- Carries the travelling carriage of a bench machine and shields the electronics behind from liquids in front.
- Datum: x from the middle, y back from the front, z up from the bench.
- End plates at x = ±580: M4 threads at y = 331, z = 60, 100, 138. Floor at z = 23.5: M4 studs at y = 328, x = 0, ±270.
- Guide rail on the face y = 311: 28 M3 screws at 40 mm pitch, x = -530 to 550, z = 135. Holes may stray 0.8 mm toward the ends.
- Gear rack on the same face: M4 threads at x = 0, ±270, ±540, z = 77. Its height must adjust by 1 mm either way.
- Behind: power supply, M3 threads 120 x 66 mm round (370, 81); circuit board, holes 130 x 90 mm round (183, 92).
- A cable loop rolls on a level surface at z = 160, y 330 to 411.
- On that surface too: a position sensor, held by M3 screws at x = 559.5 and 566.5, y = 367; a cable holder with M3 threads at x = 26 and 34, y = 396; grommets for 18 mm holes at x = 110, y = 398 and x = 262, y = 395.
- In the upright face: a grommet for an 18 mm hole at (270, 50), an M4 earth stud at (500, 112) and a 10 mm water hose at (-40, 47). The hose's valve is behind; a sealed bulkhead at x = 60 shuts it off from the electronics.
- Load: 60 N anywhere along the rail, half of it 160 mm in front of the face. 200 a year.

One folded sheet can be rail seat, splash wall and cable shelf together. I use 3 mm DC01, laser cut, bent and powder coated. The upright web is 136 mm high; 60 N at mid-span bends it by 60 x 1160³ / (48 x 210,000 x 636,000) = 0.015 mm. The shelf at the top and a 26 mm foot stiffen it against twisting, and 30 mm end flanges bolt to the plates.

A laser-cut row and a bought rail will not agree over 1,080 mm. Only the six middle rail holes are threaded, and they set the rail. The other 22 are 3.4 x 5 mm slots for screws with nuts behind. Three millimetres gives M3 six turns of thread.

The gear rack's five holes are upright slots, 6.5 x 4.5 mm, so the mesh can be set before tightening. Round openings for grommets and a hose let services through.

Folded sheet alone leaves the splash wall open at its ends. Web, shelf and foot stop 6 mm short of each end plate, and the flanges cover that gap only from z = 48 to 150. At x = -580 it leads only to the valve's side of the bulkhead and stays open, but at x = 580 liquid would get past to the electronics. There I close the rest of the gap, along the shelf's end too, with sealant over 8 mm foam cord once the beam is bolted in; the drawing calls for it. At the floor, whose upturned edge narrows the gap to 4.5 mm, the same cord squeezes in. The sheet's edge is only 3 mm deep, so the sealant laps over the cord onto sheet and plate. Whoever takes the beam out must renew this seal.

CAD program (build123d, mm):

```python
"""Beam."""

from build123d import *

WIDTH = 1180
END_T = 10
INNER = WIDTH / 2 - END_T
SHEET = 1.5
FLANGE = 20
FLOOR = 22
FLOOR_TOP = FLOOR + SHEET
REAR = 417
STATIONS = 14
PITCH = 80
STATION_X = [(n - (STATIONS - 1) / 2) * PITCH for n in range(STATIONS)]
RINSE_X, DRYER_X = STATION_X[6], STATION_X[-1]
VALVE_Z = 47
BEAM_Y, BEAM_T, SHELF_Z = 311, 3, 160
RAIL_Z = 135
RAIL_X = 10
RAIL_PITCH = 40
RAIL_NUTS = 11  # at each end, behind slots; the rail's middle screws go into threads in the beam
RACK_Z = 85
LOOP_X = 30
LOOP_Y = 337
LOOP_R = 35
TOW_X = 24
HOME_Y = 367
HOLDER = 14
LOOP_Z = SHELF_Z + HOLDER / 2
BOARD_X = 183
BOARD_Z = 92
BOARD_W = 140
BOARD_H = 100
SUPPLY_X = 370
SUPPLY_Z = 81
CLEAR = {3: 3.4, 4: 4.5, 5: 5.5}
M3_SLOT = 5  # takes up the scatter of the holes in the travel rail
X, Y, Z = Vector(1, 0, 0), Vector(0, 1, 0), Vector(0, 0, 1)
SIDES = (-1, 1)


def at(x, y, z, up=Z, along=None):
    """A place whose z points along up: for a screw, from the work toward its head."""
    return Plane((x, y, z), x_dir=along or (Y if abs(up.X) == 1 else X), z_dir=up).location


def square(a, b=None):
    return [(i * a / 2, j * (b or a) / 2) for i in SIDES for j in SIDES]


def raised(places, by):
    return [p * Pos(0, 0, by) for p in places]


def on_ends(*spots):
    return [at(s * INNER, y, z, -s * X) for s in SIDES for y, z in spots]


BEAM_FIX = on_ends((331, 60), (331, 100), (331, 138))
BEAM_STUDS = [at(x, BEAM_Y + 17, FLOOR) for x in (-270, 0, 270)]
RAIL_FIX = [at(RAIL_X + x, BEAM_Y, RAIL_Z, -Y) for x in range(-540, 541, RAIL_PITCH)]
RAIL_SLOTS = RAIL_FIX[:RAIL_NUTS] + RAIL_FIX[-RAIL_NUTS:]
RACK_FIX = [at(x, BEAM_Y, RACK_Z - 8, Y) for x in range(-540, 541, 270)]
SUPPLY_FIX = [at(SUPPLY_X + x, BEAM_Y, SUPPLY_Z + z, -Y) for x, z in square(120, 66)]
BOARD_HOLES = square(BOARD_W - 10, BOARD_H - 10)
BOARD_FIX = [at(BOARD_X + x, BEAM_Y, BOARD_Z + z, Y) for x, z in BOARD_HOLES]
GROMMETS = [at(110, 398, SHELF_Z), at(262, 395, SHELF_Z), at(270, BEAM_Y, 50, -Y)]
EARTHS = {"inlet": (at(470, 350, FLOOR), SHEET, 1), "star": (at(440, 385, FLOOR), SHEET, 4),  # stud, its sheet, and how many rings it takes
          "beam": (at(500, BEAM_Y, 112, Y), BEAM_T, 1), "cover": (at(520, REAR + SHEET, 135, -Y), SHEET, 1)}
HOME_FORK = at(DRYER_X + TOW_X + 7, HOME_Y, SHELF_Z, Z, -X)
FORK_FIX = [Pos(-8.5, 0), Pos(-15.5, 0)]
BEAM_TAPS = RAIL_FIX[RAIL_NUTS:-RAIL_NUTS] + [HOME_FORK * f for f in FORK_FIX]
HOLDERS = [at(TOW_X, LOOP_Y, LOOP_Z + 1), at(LOOP_X, LOOP_Y + 2 * LOOP_R, LOOP_Z, -Z)]
HOLDER_FIX = [Pos(s * 4, 11, HOLDER / 2) for s in SIDES]


def folded(plane, points, t, start, end):
    """Sheet of thickness t on the left of a line through points, with inside radii of t, from start to end along the plane's normal."""
    ways = [(Vector(b) - Vector(a)).normalized() for a, b in zip(points, points[1:])]
    with BuildPart() as strip:
        with BuildSketch(plane.offset(start)):
            with BuildLine():
                marks = [(Vector(points[0]), ways[0])]
                for corner, a, b in zip(points[1:], ways, ways[1:]):
                    setback = (2 * t if a.cross(b).Z > 0 else t) * (a - b).length / (a + b).length
                    marks += [(Vector(corner) - a * setback, a), (Vector(corner) + b * setback, b)]
                marks.append((Vector(points[-1]), ways[-1]))
                for (p, a), (q, b) in zip(marks, marks[1:]):
                    for depth in (0, t):
                        ends = p + Z.cross(a) * depth, q + Z.cross(b) * depth
                        Line(*ends) if a == b else TangentArc(*ends, tangent=a)
                for p, a in (marks[0], marks[-1]):
                    Line(p, p + Z.cross(a) * t)
            make_face()
        extrude(amount=end - start, dir=plane.z_dir)
    return strip.part


def upright_web(y, z0, z1, t=SHEET, flange=FLANGE):
    """An upright web, front face at y, whose end flanges turn back."""
    return folded(Plane.XY, [(-INNER, y + flange), (-INNER, y), (INNER, y), (INNER, y + flange)], t, z0, z1)


def drill(places, d, depth=4):
    with Locations(*places):
        Hole(d / 2, depth)


def beam_blank():
    run = INNER - 2 * BEAM_T  # the gap left at the right end plate is sealed over foam cord when the beam is fitted
    with BuildPart() as p:
        add(folded(Plane.YZ, [(REAR - 1, SHELF_Z), (BEAM_Y, SHELF_Z), (BEAM_Y, FLOOR_TOP), (BEAM_Y + 26, FLOOR_TOP)], BEAM_T, -run, run))
        add(upright_web(BEAM_Y, 48, SHELF_Z - 10, BEAM_T, 30))
        drill(BEAM_FIX, CLEAR[4])
        drill(SUPPLY_FIX + [HOLDERS[1] * f for f in HOLDER_FIX], CLEAR[3])
        drill(raised(BEAM_STUDS, SHEET), CLEAR[5])
        drill(BOARD_FIX, 4.2)
        drill([EARTHS["beam"][0]], 4)
        drill(GROMMETS, 18)
        drill([at(RINSE_X, BEAM_Y, VALVE_Z, Y)], 20)  # way for the feed hose
        with BuildSketch(*(Plane(f) for f in RACK_FIX)):  # the gear rack is set to the pinion in these slots
            SlotOverall(CLEAR[4] + 2, CLEAR[4], rotation=90)
        extrude(amount=BEAM_T, mode=Mode.SUBTRACT)
        with BuildSketch(*(Plane(f) for f in RAIL_SLOTS)):
            SlotOverall(M3_SLOT, CLEAR[3])
        extrude(amount=-BEAM_T, mode=Mode.SUBTRACT)
    return p.part


with BuildPart() as p:
    add(beam_blank())
    drill(BEAM_TAPS, 3)

result = p.part
```
